When a mould's ejector plates return, they come to rest on four small stops on the clamping plate. The gap around the stops keeps dirt from holding the plates up.

Measured from each stop's axis:
- Below is a flat ground plate with an M6 thread on the axis. Nothing may stand above the stop's top face.
- Above is the ejector plate's flat underside. On the same axis, a 17 mm pocket cut from the plate's top leaves only 6 mm of steel. The nearest screw counterbore starts 23.5 mm away.
- The gap may be 4 to 6 mm.
- The ejector rod can pull back with 30 kN, shared by four.
- All four must be equally high within 0.02 mm, and stay so for half a million strokes.
- Quantity: 800 a year.

Repeated landing on a small face calls for a hard one. The button is turned from C45, hardened to 48 HRC and ground on both faces as a set of four, so they match in height.

It is 25 mm across, wider than the 17 mm pocket above, so the load can pass into the solid steel round the pocket instead of its thin floor. That ring, from 17 mm out to the 24 mm inside the chamfer, has 225 mm². With 30/4 = 7.5 kN it sees 33 MPa.

A height of 5 mm leaves the gap for dirt. It also takes an M6 countersunk screw, 13.4 mm across the head: the 14 mm mouth narrows to the 6.6 mm hole in 3.7 mm, with 1.3 mm left below. The screw head then lies about 0.3 mm under the face.

The model, in FreeCAD:

```python
"""Stop button."""

import FreeCAD as App
import Part
from FreeCAD import Vector

HEAD_CHAMFER = 0.5
BUTTON_D, BUTTON_H, BUTTON_HOLE, BUTTON_MOUTH = 25, 5, 6.6, 14


def chamfered_hole(body, d, mouth, z):
    """Cut a through hole with a 90 degree countersink that opens at height z."""
    hole = Part.makeCylinder(d / 2, z + 2, Vector(0, 0, -1))
    # A full 90 degree cone is as high as its radius
    sink = Part.makeCone(0, mouth / 2, mouth / 2, Vector(0, 0, z - mouth / 2))
    return body.cut(hole).cut(sink)


button = Part.makeCylinder(BUTTON_D / 2, BUTTON_H)
rims = [e for e in button.Edges if isinstance(e.Curve, Part.Circle)]
button = button.makeChamfer(HEAD_CHAMFER, rims)
button = chamfered_hole(button, BUTTON_HOLE, BUTTON_MOUTH, BUTTON_H)

result = button.removeSplitter()
Part.show(result)
```
